- Stands the column of a floor-standing pillar drill on its base. Heights are from the base's flat seat.
- Base: seat 148 mm across, with four M10 tapped holes on a 124 mm circle, at 45 degrees to the front-to-back line. The bolt heads are 16 mm across flats.
- Column: steel tube, 59.95 mm outside and 55.1 mm inside, its lower end 215 mm up. It must be locked, yet come out for service.
- Rack: a loose bar, 14 x 8 mm, that travels round the column with the table. Its lower end is cut at 45 degrees, with the inner edge lowest, 289 mm up and 30.1 mm from the axis. Hold it in against the column and carry 300 N.
- The table's bracket lands on the top, 295 mm up.
- Loads: a 250 N forward pull 1,296 mm up, or 1,000 N of lift 157 mm ahead of the axis.
- Workshop use, with chips and oil. 5,000 a year.

The brief asks for a tall, stiff socket that also carries a travelling rack. Sand-cast iron suits the hollow cone, formed by one core.

- **Cone:** it narrows from 100 to 80 mm, with a 4.5 mm wall below the socket. The forward pull is worst just under the socket: 250 x 1.1 = 275 N m on about 23,000 mm³, or 12 MPa.
- **Socket:** 60 mm bore, 80 mm deep. A 3 mm ledge carries the tube's end. The wall is 10 to 13 mm here, which gives two M10 set screws enough thread. They stand at the back, so they press the column forward, as the pull does at the rim.
- **Rim:** a 45 degree bevel, 7 mm deep, runs all round. The rack's end sits in it at any angle, and the slope pushes it against the column.
- **Flange:** 21 mm thick, with four 11 mm holes. The fillet above it is only 2.5 mm, because a larger one would reach under the bolt heads' corners.

CAD program (CadQuery, mm):

```python
"""Column support."""

import cadquery as cq

COLUMN_D = 60
FLANGE_D, FLANGE_H, FLANGE_FILLET, FLANGE_PCD, FLANGE_HOLE_D = 148, 21, 2.5, 124, 11
SUPPORT_H, SUPPORT_FOOT_D, SUPPORT_TOP_D = 295, 100, 80
SOCKET_DEPTH, SUPPORT_WALL, SUPPORT_SCREWS = 80, 4.5, (235, 275)
RACK_LIP = 7


def outline(points):
    """A closed outline through (u, v) or (u, v, corner radius); on XZ it is a half section to revolve."""
    corners = [p[:2] for p in points]
    sketch = cq.Sketch().polygon([*corners, corners[0]])
    for u, v, radius in (p for p in points if len(p) == 3):
        sketch = sketch.reset().vertices(cq.selectors.NearestToPointSelector((u, v, 0))).fillet(radius)
    return sketch.reset()


def support_r(z):
    """The radius of the column support's cone."""
    return (SUPPORT_FOOT_D + (SUPPORT_TOP_D - SUPPORT_FOOT_D) * (z - FLANGE_H) / (SUPPORT_H - FLANGE_H)) / 2


def support_hollow():
    """The cored inside of the column support, from the socket's floor down"""
    floor, ledge = SUPPORT_H - SOCKET_DEPTH, COLUMN_D / 2 - 3
    return [(ledge, floor), (ledge, floor - 6, 3), (support_r(floor - 20) - SUPPORT_WALL, floor - 20, 10), (support_r(0) - SUPPORT_WALL, 0)]


bore = COLUMN_D / 2
section = outline([
    (FLANGE_D / 2 - 0.5, 0), (FLANGE_D / 2, 0.5), (FLANGE_D / 2, FLANGE_H, 2),
    (support_r(FLANGE_H), FLANGE_H, FLANGE_FILLET), (support_r(SUPPORT_H), SUPPORT_H),
    (bore + RACK_LIP, SUPPORT_H), (bore, SUPPORT_H - RACK_LIP),  # lip over the rack's end
    (bore, SUPPORT_H - SOCKET_DEPTH), *support_hollow(),
])
support = cq.Workplane("XZ").placeSketch(section).revolve(360, (0, 0, 0), (0, 1, 0))

flange_holes = (
    cq.Workplane("XY")
    .polarArray(FLANGE_PCD / 2, 45, 360, 4)
    .circle(FLANGE_HOLE_D / 2)
    .extrude(FLANGE_H)
)
screw_holes = (  # M10
    cq.Workplane("XZ")
    .pushPoints([(0, z) for z in SUPPORT_SCREWS])
    .circle(10 / 2)
    .extrude(-SUPPORT_FOOT_D)
)

result = support.cut(flange_holes).cut(screw_holes)
```
